- Joins a sliding corner post to a rail carriage, and carries the screw that locks the slide.
- Datum: middle of the carriage's top, x along the rail.
- Carriage: top 72 × 48 mm, 40 mm above the deck, with M6 threads at (±17.5, ±17.5), 10 mm deep.
- Post: 50 × 20 mm, with two M6 threads 18 mm apart on its long middle line. On half of the plates it stands along x, on the others along y.
- Lock: an M8 × 55 screw that bears on the deck beside the carriage with 2.5 kN.
- Room: a beam can pass at the plate's own height, at y = 39.
- Load: 100 N sideways, 210 mm above the plate.
- 80 a year; one shape for both posts.

One plate has to suit both directions of the post, so I give it a cross of four holes, at (±9, 0) and (0, ±9), counterbored from below. The four carriage screws are counterbored from above. Their counterbores clear the post's sides by 2 mm either way round.

The plate is milled from 6061, 72 × 71 × 10 mm. Counterbores of 6.5 mm hide the M6 heads and leave 3.5 mm under them. An M6 × 12 then has 8.5 mm of thread in the carriage, and an M6 × 16 has 12.5 mm in the post.

The lock's M8 thread sits at (−26, 31), so the screw passes the carriage's side with 3 mm to spare. The plate reaches out to y = 38 for it, which still clears the beam by 1 mm. On the other side it ends at −33. The lock lifts this corner of the plate with 2.5 kN, so the carriage screw nearest to it carries the most.

The part in FreeCAD (millimetres):

```python
"""Slide plate."""

import FreeCAD as App
import Part
from FreeCAD import Vector

CLEAR = {2.5: 2.9, 3: 3.4, 4: 4.5, 5: 5.5, 6: 6.6, 8: 9, 10: 11, 12: 13.5}
HEAD_D = {2.5: 4.5, 3: 5.5, 4: 7, 5: 8.5, 6: 10, 8: 13, 10: 16, 12: 18}  # ISO 4762
UP = Vector(0, 0, 1)
DOWN = Vector(0, 0, -1)


def grid(us, vs):
    return [(u, v) for u in us for v in vs]


def corners(u, v):
    return grid((-u, u), (-v, v))


def drilled(z, direction, points, d, depth):
    return [Part.makeCylinder(d / 2, depth, Vector(x, y, z), direction) for x, y in points]


def sunk(z, direction, points, m, sink, depth):
    """Counterbored holes for cap screws."""
    return drilled(z, direction, points, CLEAR[m], depth) + drilled(z, direction, points, HEAD_D[m] + 1, sink)


CARRIAGE_HOLES = corners(17.5, 17.5)
SLIDE_THICK = 10
POST_HOLES = [(-9, 0), (9, 0)]
LOCK_AT = (26, 31)

plate = Part.makeBox(72, 71, SLIDE_THICK, Vector(-36, -33, 0))
upright = [e for e in plate.Edges if e.BoundBox.ZLength > SLIDE_THICK / 2]
plate = plate.makeFillet(3, upright)

cuts = [
    *sunk(SLIDE_THICK, DOWN, CARRIAGE_HOLES, 6, 6.5, SLIDE_THICK),
    *sunk(0, UP, POST_HOLES + [(v, u) for u, v in POST_HOLES], 6, 6.5, SLIDE_THICK),
    *drilled(SLIDE_THICK, DOWN, [(-LOCK_AT[0], LOCK_AT[1])], 8, SLIDE_THICK),
]

result = plate.cut(cuts)
Part.show(result)
```
